This plate closes the top of a drone's body and ties its four arm roots together; 30 are needed a year. Measured from the body's centre, x along and y across, two battery packs of 178 x 152 mm lift out upward at x = ±211, and a plug of 14 x 29 mm is pulled by hand at x = ±82. The side walls' outer faces lie at y = ±94 and the end walls' at x = ±315. Foam seals for the covers reach x = ±322.5 and y = ±102.5, or ±107.5 near x = ±214. Each corner has two arm-root blocks with M4 threads at (203, 109), (166, 136), (238, 158) and (200, 185), mirrored, and an M4 cap screw at (191, 132) that must be reached from above. M4 screws also hold the plate on posts at (108, 91) and (312, 91) and on the payload's hangers at (109, 36), and M3 screws hold the side panels at (30, 85.5) and (88, 85.5), all mirrored. Rivets of 3 mm join it to the walls' flanges, at y = ±88 in rows of six, 34 mm apart and centred on x = ±214, and at x = ±309 with y = ±23 and ±57; to the bulkheads at x = ±109 with y = 0, ±54 and ±72; and to the covers' inner catches at (±53, ±17). Two antenna jacks with a 6.35 mm thread stand at (173, 143) and (-173, -143). A hard landing puts 720 N up on a foot 205 mm outboard of the side wall. This plate and the one 47 mm below it share that moment. It lives outdoors.

The landing moment is 720 N x 205 mm = 148 N·m. Over 47 mm, it pushes about 3.1 kN into this plate at one corner.

The pack openings take most of the width. With 3 mm of room along and 4 mm across, each is 184 x 160 mm and leaves a strip only 22.5 mm wide beside it. That strip decides the material: 7075-T6 sheet, 1.21 mm thick, laser cut and anodised.

The ear for each arm root runs into the strip with a 30 mm radius, because a sharp corner there would concentrate the load. I still estimate 410 MPa at that blend, against 503 at yield, so it needs a landing test.

The plug openings measure 32 x 82 mm, which leaves room for a finger on either flank of the plug. A 9 mm hole over each cap screw passes its 7 mm head. The plate reaches out to the seals' edge so that the foam lies fully supported.

CAD program (CadQuery, mm):

```python
"""Upper deck. It reaches out under the covers' gaskets; their ribs lie on the ears' blends."""

import math

import cadquery as cq

LENGTH = 1599
WIDTH = 1695
PROP_D = 716
MOTOR_X, MOTOR_Y = (LENGTH - PROP_D) / 2, (WIDTH - PROP_D) / 2
ARM_ANGLE = 55
CORNERS = {"front left": (-1, -1), "rear left": (1, -1), "rear right": (1, 1), "front right": (-1, 1)}
CLEAR = {2.5: 2.9, 3: 3.4, 4: 4.5, 5: 5.5}  # clearance holes
RIVET_HOLE = 3.1
DECK_T = 1.21
DECK_X, DECK_Y, DECK_R, EAR_R = 318, 97, 6, 15  # half length and half width without the rim under the seals, corner, blend into an ear
EAR_WEB_R = 30  # the upper deck's blend from an ear into the strip beside the pack's opening
BAY_X, END_X, POST_Y = 108, 312, 91  # posts between the bays and at the corners
WALL_X = 315
WALL_Y = 94
RIVET_IN = 6
BULKHEAD_X = 115
BAY_RIVETS, BAY_PITCH, END_RIVETS, BULKHEAD_RIVETS = 6, 34, (-57, -23, 23, 57), (-72, -54, 0, 54, 72)
HANGER_X = BULKHEAD_X - RIVET_IN
HANGER_Y = 36
PANEL_SCREW_X = (30, 88)
PANEL_SCREW_Y = 85.5
EAR_END, EAR_W, EAR_ROOT_X = -382, 60, 112  # along the arm from the motor's axis; width; where it leaves the side
HATCH_X, HATCH = 82, (32, 82)  # opening over each battery plug, with room for a finger on either flank
COVER_R = 4
GASKET_OUT = 1.5
COVER_X0, COVER_X1, COVER_Y = 41, 321, 101  # the rim
NOSE_Y, SHOULDER_X = 58, 90  # the rim's cut corners at the inner end
RIB_X, RIB_BASE, RIB_H = 214, 34, 5
NOSE_LUG_X = 53
PACK = (178, 152, 68)
PACK_X = 211
PACK_R = 4
PACK_ROOM = (3, 4)
TUBE_ROOT = -443
BLOCK_AT = (-448, -388)
BLOCK_BOLT_Y = 23
SOCKET_ROOT = -456
LOCK_AT = TUBE_ROOT + 6
LOCK_EYE = 9
SMA_HOLE = 6.7
GNSS_AT = (-438, 21)


def four(x, y):
    """A point in each corner."""
    return [(i * x, j * y) for i, j in CORNERS.values()]


def on_arm(along, beside=0, corner=(1, 1)):
    """A point in plan, from the motor's axis along the arm and beside it toward the body's middle."""
    c, s = math.cos(math.radians(ARM_ANGLE)), math.sin(math.radians(ARM_ANGLE))
    return corner[0] * (MOTOR_X + along * c - beside * s), corner[1] * (MOTOR_Y + along * s + beside * c)


POSTS = four(BAY_X, POST_Y) + four(END_X, POST_Y)
HANGERS = four(HANGER_X, HANGER_Y)
ROOT_BOLTS = [on_arm(u, v, c) for c in CORNERS.values() for u in BLOCK_AT for v in (-BLOCK_BOLT_Y, BLOCK_BOLT_Y)]
PANEL_HOLES = [p for x in PANEL_SCREW_X for p in four(x, PANEL_SCREW_Y)]
RIVET_Y = WALL_Y - RIVET_IN
BAY_RIVET_X = [RIB_X + (n - (BAY_RIVETS - 1) / 2) * BAY_PITCH for n in range(BAY_RIVETS)]
RIVET_HOLES = [*[p for x in BAY_RIVET_X for p in four(x, RIVET_Y)], *[(i * x, y) for x, row in ((WALL_X - RIVET_IN, END_RIVETS), (HANGER_X, BULKHEAD_RIVETS)) for i in (-1, 1) for y in row]]
NOSE_LUG_HOLES = four(NOSE_LUG_X, BAY_PITCH / 2)
GNSS_HOLES = [on_arm(*GNSS_AT, (k, k)) for k in (-1, 1)]


def rounded_plates(places, length, width, radius):
    """Plates of the deck's thickness with rounded corners, centred on the places."""
    return cq.Workplane("XY").pushPoints(places).rect(length, width).extrude(DECK_T).edges("|Z").fillet(radius)


ear = (
    cq.Workplane("XY")
    .polyline([(EAR_ROOT_X, 0), (EAR_ROOT_X, DECK_Y), on_arm(EAR_END, EAR_W / 2), on_arm(EAR_END, -EAR_W / 2), on_arm(SOCKET_ROOT - EAR_W, -EAR_W / 2)])
    .close()
    .extrude(DECK_T)
    .edges("|Z")
    .sort(lambda e: e.Center().y)[-2:]
    .fillet(DECK_R - 1)
)

# The outline of the rear cover's rim, moved outward under the gasket
side = [(COVER_X0, NOSE_Y), (SHOULDER_X, COVER_Y), (COVER_X1, COVER_Y)]
rim = (
    cq.Workplane("XY")
    .polyline([(x, -y) for x, y in side] + side[::-1])
    .close()
    .offset2D(GASKET_OUT, "intersection")
    .extrude(DECK_T)
    .edges("|Z")
    .fillet(COVER_R + GASKET_OUT)
)

# The body with its four ears
half = rim.union(ear).union(ear.mirror("XZ"))
deck = rounded_plates([(0, 0)], 2 * DECK_X, 2 * DECK_Y, DECK_R).union(half).union(half.mirror("YZ"))
for x0, x1, radius in ((EAR_ROOT_X - 1, BAY_X + EAR_R, EAR_R), (RIB_X - RIB_BASE, RIB_X, EAR_WEB_R)):
    deck = (
        deck.edges("|Z")
        .filter(lambda e: x0 < abs(e.Center().x) < x1 and abs(e.Center().y) < COVER_Y + RIB_H)
        .fillet(radius)
    )

# Openings for the packs and over their plugs
deck = deck.cut(rounded_plates([(-PACK_X, 0), (PACK_X, 0)], PACK[0] + 2 * PACK_ROOM[0], PACK[1] + 2 * PACK_ROOM[1], PACK_R + PACK_ROOM[1]))
deck = deck.cut(rounded_plates([(-HATCH_X, 0), (HATCH_X, 0)], *HATCH, DECK_R))

for places, d in (
    (POSTS + HANGERS + ROOT_BOLTS, CLEAR[4]),
    (PANEL_HOLES, CLEAR[3]),
    (RIVET_HOLES + NOSE_LUG_HOLES, RIVET_HOLE),
    (GNSS_HOLES, SMA_HOLE),
    (four(*on_arm(LOCK_AT)), LOCK_EYE),
):
    deck = deck.cut(cq.Workplane("XY").pushPoints(places).circle(d / 2).extrude(DECK_T))

result = deck
```
